Moving contact of one pole in a backup breaker.

- Datum: axis of a fixed 2.0 mm pin; x toward the fixed contact, z up, breaker off.
- Carrier peg, 2.6 mm, at (4.3, 11.7). The carrier turns about 23° on the pin to close.
- Fixed contact's face: x = 3.2, z = −21 to −25. Open gap at least 4 mm.
- Spring, 3.1 mm inside, at (−3, 4.7), pushing toward +x: 10 N open, 30 N closed. Closed, it acts 8.9 mm from the peg and the contact 35 mm.
- After touching, the carrier travels on, and the spring alone must press the contacts.
- Housing stop at x = 7.5, beside the peg.
- A 2.6 mm copper braid joins it between z = −7 and −13.
- Carrier and housing leave 1.75 mm for the thickness.
- Carries a 20 kA surge (5,600 A²s); opens on 25 kA faults, in arc gas.
- 60,000 a year.

Once the contacts touch, an arm held by both pin and peg would jam the carrier. The pin therefore runs in a slot, 2.2 mm wide with 1.9 mm of travel. The arm then rocks about the peg, and the spring gives 30 × 8.9 / 35 = 7.6 N at the contact.

Copper carries the surge with little heat. The neck is 3.1 × 1.5 = 4.7 mm², which 5,600 A²s warms by about 1 K. The contact force bends it with 7.6 × 15.5 = 118 Nmm, or just under 50 MPa.

The part is flat, so one blanking die makes the outline, peg hole, slot and spring spigot. At 1.5 mm thick it keeps 0.25 mm of total side play. Silver plating keeps the contact resistance low.

The lower arm leans back 14°, which opens a 5.5 mm gap. Its nose widens toward the fixed contact and has rounded corners. The round head about the peg reaches 3.2 mm from the peg's axis and rests on the stop.

The model, in OpenSCAD:

```openscad
// Contact arm. Moving contact; its slot lets the main spring press it on once it has touched

$fn = 96;

BLADE_OPEN = 14;
BLADE_THICK = 1.5;
MAIN_SEAT = [-3, 4.7];

function polar(radius, angle, about = [0, 0]) = about + radius * [cos(angle), sin(angle)];

// Turns a corner about the origin; its radius stays.
function turned(point, angle = 0) =
    concat(polar(point[1], angle + 90, polar(point[0], angle)),
           len(point) == 3 ? [point[2]] : []);

BLADE_PEG = polar(12.5, 70);

function xy(point) = [point[0], point[1]];
function unit(v) = v / norm(v);

// The arc that rounds a corner between its two neighbours.
function corner_arc(before, corner, after, radius, steps = 16) =
    let (u = unit(before - corner),
         v = unit(after - corner),
         half = acos(u * v) / 2,
         middle = unit(u + v),
         centre = corner + middle * radius / sin(half),
         facing = atan2(-middle[1], -middle[0]),
         sweep = sign(cross(u, v)) * (90 - half))
    [for (i = [0 : steps]) polar(radius, facing + sweep * (1 - 2 * i / steps), centre)];

// A closed outline; a corner's third number is its radius.
module poly(corners) {
    n = len(corners);
    polygon([
        for (i = [0 : n - 1])
            let (c = corners[i])
            each len(c) == 3
                ? corner_arc(xy(corners[(i + n - 1) % n]), xy(c), xy(corners[(i + 1) % n]), c[2])
                : [c]
    ]);
}

module disc(at, d) {
    translate(at) circle(d = d);
}

module slot(a, b, d) {
    hull() {
        disc(a, d);
        disc(b, d);
    }
}

x = MAIN_SEAT[0];
z = MAIN_SEAT[1];
arm = [[-3, -5], [-3, -17, 3], [-1.5, -25.5, 1], [3, -23.8, 1], [3, -21.5, 1], [0.8, -17, 2], [0.1, -6.5, 2]];

module blade() {
    rotate([90, 0, 0])
        linear_extrude(height = BLADE_THICK, center = true)
            difference() {
                union() {
                    disc(BLADE_PEG, 6.4);
                    poly(concat(
                        [for (p = arm) turned(p, -BLADE_OPEN)],
                        [[4.9, -2.6, 2], [7, 11], [2, 12], [0, 8, 1], [x, 7.4], [x, z + 1.1], [x - 1.8, z + 0.9],
                         [x - 1.8, z - 0.9], [x, z - 1.1], [x, 0]]
                    ));
                }
                disc(BLADE_PEG, 2.8);
                slot([0, 0], polar(1.9, -16), 2.2);
            }
}

blade();
```
